Each slot of an alternator's stator holds two coil sides, one above the other, which may belong to different phases. Something must keep them apart.

- The stator has 48 slots in a core 400 mm long. The slots lean 3.6 degrees to the shaft, which is one slot pitch over that length.
- Inside its insulating liner a slot is 12 mm wide. The two coil sides and the separator share a depth of 39.5 mm, and whatever the separator takes is lost to copper.
- The coils leave the core straight, and begin to bend 10 mm outside it.
- Up to 480 V stands between the two coil sides.
- Insulation class H, 180 °C. The wound stator is impregnated with varnish.
- 7,200 a year, with no money for a new die.

This is a plain strip of aramid paper, 414 x 12 x 1 mm. Aramid stands class H heat and takes up the varnish, and a strip this thin follows the slot's slight twist without being formed.

- **Width:** 12 mm fills the liner from wall to wall, so no wire of one coil can slip past the edge to the other.
- **Length:** the strip stands out about 7 mm at each end. It still parts the coils where they leave the iron, and stops 3 mm short of their bends.
- **Thickness:** voltage doesn't decide it. The peak is 480 x 1.414 = 679 V, or 0.68 kV on each millimetre, a small part of what the paper stands. 1 mm costs 2.5% of the slot's depth.

The strips are laser cut from sheet, which needs no die.

The model, in build123d:

```python
"""Slot separator. It lies between the two coil sides of a slot, which belong to different phases."""

from math import radians, tan
from build123d import *

X = Vector(1, 0, 0)
Y = Vector(0, 1, 0)
Z = Vector(0, 0, 1)
ADD, CUT = Mode.ADD, Mode.SUBTRACT
CORE_L = 400
SLOT = (13, 44)
PAPER_T = 0.5
PAPER_OVER = 7
SEPARATOR_T = 1


def route(points, radii, closed=False):
    """A wire through points, with its corners rounded."""
    spots, corners, edges = [Vector(p) for p in points], [], []
    for k, (p, r) in enumerate(zip(spots, radii)):
        if r and (closed or 0 < k < len(spots) - 1):
            u, v = (spots[k - 1] - p).normalized(), (spots[(k + 1) % len(spots)] - p).normalized()
            setback = r / tan(radians(u.get_angle(v)) / 2)
            corners.append((p + u * setback, -u, p + v * setback))
        else:
            corners.append((p, None, p))
    for k, (start, heading, end) in enumerate(corners):
        following = corners[(k + 1) % len(corners)][0]
        if heading is not None:
            edges.append(Edge.make_tangent_arc(start, heading, end))
        if (closed or k < len(corners) - 1) and (following - end).length > 1e-6:
            edges.append(Edge.make_line(end, following))
    return Wire(edges)


def outline(corners):
    """A sketch with these corners; a third number rounds the corner."""
    if not isinstance(corners, list):
        return corners
    return Face(route([c[:2] for c in corners], [sum(c[2:]) for c in corners], closed=True))


def oblong(u0, u1, v0, v1, r=0):
    return [(u, v, r) if r else (u, v) for u, v in ((u0, v0), (u1, v0), (u1, v1), (u0, v1))]


def centred(wide, high, r=0, u=0, v=0):
    return oblong(u - wide / 2, u + wide / 2, v - high / 2, v + high / 2, r)


def pad(axis, start, end, *sketches, mode=ADD):
    """Extrudes sketches along an axis. They are drawn in (y, z), (x, z) or (x, y)."""
    plane = Plane(axis * start, x_dir=Y if axis == X else X, z_dir=-Y if axis == Y else axis)
    extrude([plane * outline(sketch) for sketch in sketches], end - start, dir=axis, mode=mode)


def plate(sketch, t, *cutouts, axis=Z):
    with BuildPart() as piece:
        pad(axis, 0, t, sketch)
        if cutouts:
            pad(axis, 0, t, *cutouts, mode=CUT)
    return piece.part


result = plate(centred(CORE_L + 2 * PAPER_OVER, SLOT[0] - 2 * PAPER_T), SEPARATOR_T)
```
